High over a moving metal strip, a guard frame needs a member that ties its two tall posts together at the top. The posts are 80 mm square, with 2,615 mm between their facing sides, and end 2,890 mm above the floor. Measured from the first post's face, two uprights of 40 × 40 × 2.5 mm tube, open at the top, meet the member from below at 935 and 1,890 mm, with their tops at 2,850 mm. A thin rod stands on it above the second upright. It carries little but its own frame; allow a knock of 300 N at mid-span. Six a year.

This rail works mainly as a spacer, so a light section will do. I choose a 30 × 30 × 2 mm hollow section in S235, sawn square to 2,615 mm and welded between the posts.

It meets the uprights at 2,850 mm and ends at 2,880, just below the post tops. The 300 N knock gives at most 300 × 2,615 / 4 = 196 N m and 108 MPa, even if the welded ends gave no help. The sag would then be 20 mm; with the ends held by the posts it is nearer 5.

The tube is 10 mm narrower than the uprights, so it meets only the two walls of each that cross under it; the other two stand 2.5 mm clear of its sides. The welds run along those crossing walls, under the tube's flat, about 22 mm each. It has no holes: uprights and rod are welded to its flat faces.

The part in FreeCAD (millimetres):

```python
"""Guard top rail, drawn upright: z runs along it from the first post's face."""

import FreeCAD as App
import Part
from FreeCAD import Vector

TUBE_80 = (80, 80, 5)
GUARD_POSTS_Y = (-1065, 1630)
GUARD_RAIL = (30, 30, 2)
section = GUARD_RAIL
length = GUARD_POSTS_Y[1] - GUARD_POSTS_Y[0] - TUBE_80[0]


def rounded_bar(w, h, radius):
    """Upright bar centred on z, with its long edges rounded."""
    bar = Part.makeBox(w, h, length, Vector(-w / 2, -h / 2, 0))
    long_edges = [e for e in bar.Edges if abs(e.Length - length) < 1e-6]
    return bar.makeFillet(radius, long_edges)


w, h, wall = section
outer = rounded_bar(w, h, 2 * wall)
inner = rounded_bar(w - 2 * wall, h - 2 * wall, wall)
piece = outer.cut(inner)

result = piece
Part.show(result)
```
